This part closes the front of a robot's air clamp and carries its cylinder and guides; 100 are needed a year, for oily, dusty halls. Measure from the cylinder's axis in the front face. The cylinder comes from behind: 20 mm head, 18.3 mm over top and bottom flats, M10 x 1 nose 8 mm long, 4 mm nut, ports up. Two 4 mm shafts slide at 31 mm either side, in bushes 5.5 mm outside and 6 mm long. Frame legs stand 160.2 mm apart, from 15 mm below the axis to 13 mm above, each with two M5 holes 15 mm apart about mid-height. A tray 15 mm below has two M5 holes 36 mm apart, and lips from 15 mm back. These holes lie 7.5 mm back. Sensor feet need two M5 threads on top, 75 mm apart. The push is 141 N, up to 33 mm off centre.

Everything here hangs on square faces and accurate bores, so I mill it from 6061-T6 flat bar and anodise it. The bar is 160 x 28 x 15 mm, which fills the space between legs, tray and lips. Chamfers of 1 mm under both ends lead it between the legs.

The nose is 8 mm long and its nut takes 4 mm, so a pocket 11 mm deep leaves a 4 mm wall. The pocket is open at the top for the port fitting. Its floor is 9.3 mm below the axis, 0.15 mm under the head's flat, which stops the cylinder turning. With 141 N in the middle of the span, this weakest section sees about 20 MPa.

The bush seats are reamed 5.5 mm straight through. Each shaft then gets one bush at each face, as far apart as the bar allows, to resist the off-centre push. The top threads are 10 mm deep, and their drill passes the seats with about 1.7 mm of metal between.

The part in build123d (millimetres):

```python
"""Crossbar. Origin: on the cylinder's axis, in the front face."""

import math
from build123d import *

PITCH = {4: 0.7, 5: 0.8}
DRILL_POINT = 140
LEAD_IN = 0.3
EDGE_BREAK = 0.3
BAR_LENGTH = 160
BAR_LEAD_IN = 1  # under both ends: it parts the legs of a U that came out narrow
BAR_THICK = 15
FRAME_HEIGHT = 28
AXIS_BELOW_TOP = 13
AXIS_ABOVE_BOTTOM = FRAME_HEIGHT - AXIS_BELOW_TOP
POCKET_WIDTH = 21
POCKET_WALL = 4
POCKET_FLOOR = 9.3  # below the axis: it clocks the cylinder by the lower flat of its cover
POCKET_RADIUS = 3.5
NOSE_HOLE = 10.2  # pilot for the M10 x 1 nose; a floating coupling on the piston rod takes up its play
TOP_HOLE_SPACING = 75
TOP_THREAD = 5
TOP_THREAD_DEPTH = 10
END_THREAD_DEPTH = 14
FRAME_SCREW = 5
FRAME_SCREW_SPACING = 15
TRAY_SCREW = 5  # two, from below into the crossbar
TRAY_THREAD_DEPTH = 10
TRAY_SCREW_SPACING = 36
GUIDE_SPACING = 62
BUSH_SEAT = 5.5  # H7, for the ISO 3547 bush 4 x 5.5 x 6


def tap_drill(d):
    return round(d - PITCH[d], 2)


def drill_tip(d):
    """Height of a drill's point."""
    return d / 2 / math.tan(math.radians(DRILL_POINT / 2))


def core_depth(d, depth):
    """How deep the tap drill's full diameter goes under a blind thread."""
    return depth + 3 * PITCH[d]


def stepped_hole(d, depth, core, core_end):
    """What drill, countersink and tap or reamer take out, from the origin down."""
    with BuildPart() as hole:
        with BuildSketch(Plane.XZ):
            with BuildLine():
                Polyline((0, 0), (d / 2 + LEAD_IN, 0), (d / 2, -LEAD_IN), (d / 2, -depth), (core / 2, -depth),
                         (core / 2, -core_end), (0, -core_end - drill_tip(core)), close=True)
            make_face()
        revolve(axis=Axis.Z)
    return hole.part


def tapped_hole(d, depth):
    return stepped_hole(d, depth, tap_drill(d), core_depth(d, depth))


def lead_in(d):
    """The chamfer at the mouth of a hole, from the origin down."""
    with BuildPart() as cone:
        Cone(d / 2, d / 2 + LEAD_IN, LEAD_IN, align=(Align.CENTER, Align.CENTER, Align.MAX))
    return cone.part


def on_face(point, normal):
    return Plane(origin=point, z_dir=normal).location


def pair(spacing):
    return (-spacing / 2, spacing / 2)


middle = AXIS_BELOW_TOP - FRAME_HEIGHT / 2
with BuildPart() as bar:
    with BuildSketch(Plane.YZ):
        with Locations((0, middle)):
            Rectangle(BAR_LENGTH, FRAME_HEIGHT)
    extrude(amount=BAR_THICK)
    # Pocket for the cylinder's head, open to the top and the rear
    with BuildSketch(Plane.YZ.offset(POCKET_WALL)):
        with Locations((0, -POCKET_FLOOR)):
            RectangleRounded(POCKET_WIDTH, FRAME_HEIGHT, POCKET_RADIUS, align=(Align.CENTER, Align.MIN))
    extrude(amount=BAR_THICK, mode=Mode.SUBTRACT)
    # Broken edges round both faces and the pocket, where hands and tubes touch
    front, *_, rear = bar.faces().filter_by(Plane.YZ).sort_by(Axis.X)
    rim = bar.faces().sort_by(Axis.Z)[-1].edges().filter_by_position(Axis.Y, -POCKET_WIDTH, POCKET_WIDTH)
    chamfer({*front.edges(), *rear.edges(), *rim}, EDGE_BREAK)
    # Lead-ins for the legs of the U-frame
    with BuildSketch(Plane.YZ):
        with Locations(*[(y, -AXIS_ABOVE_BOTTOM) for y in pair(BAR_LENGTH)]):
            RegularPolygon(BAR_LEAD_IN, 4)
    extrude(amount=BAR_THICK, mode=Mode.SUBTRACT)
    # Nose pilot, and the seats of the guide bushes, reamed through
    with BuildSketch(Plane.YZ):
        Circle(NOSE_HOLE / 2)
        with GridLocations(GUIDE_SPACING, 0, 2, 1):
            Circle(BUSH_SEAT / 2)
    extrude(amount=BAR_THICK, mode=Mode.SUBTRACT)
    with Locations(on_face((0, 0, 0), (-1, 0, 0)), on_face((POCKET_WALL, 0, 0), (1, 0, 0))):
        add(lead_in(NOSE_HOLE), mode=Mode.SUBTRACT)
    with Locations(*[on_face((x, y, 0), (way, 0, 0)) for x, way in ((0, -1), (BAR_THICK, 1)) for y in pair(GUIDE_SPACING)]):
        add(lead_in(BUSH_SEAT), mode=Mode.SUBTRACT)
    # Two free threads in the top
    with Locations(*[(BAR_THICK / 2, y, AXIS_BELOW_TOP) for y in pair(TOP_HOLE_SPACING)]):
        add(tapped_hole(TOP_THREAD, TOP_THREAD_DEPTH), mode=Mode.SUBTRACT)
    # Threads for the tray
    with Locations(*[on_face((BAR_THICK / 2, y, -AXIS_ABOVE_BOTTOM), (0, 0, -1)) for y in pair(TRAY_SCREW_SPACING)]):
        add(tapped_hole(TRAY_SCREW, TRAY_THREAD_DEPTH), mode=Mode.SUBTRACT)
    # Threads for the legs of the U-frame
    with Locations(*[on_face((BAR_THICK / 2, y, middle + z), (0, y, 0)) for y in pair(BAR_LENGTH) for z in pair(FRAME_SCREW_SPACING)]):
        add(tapped_hole(FRAME_SCREW, END_THREAD_DEPTH), mode=Mode.SUBTRACT)

result = bar.part
```
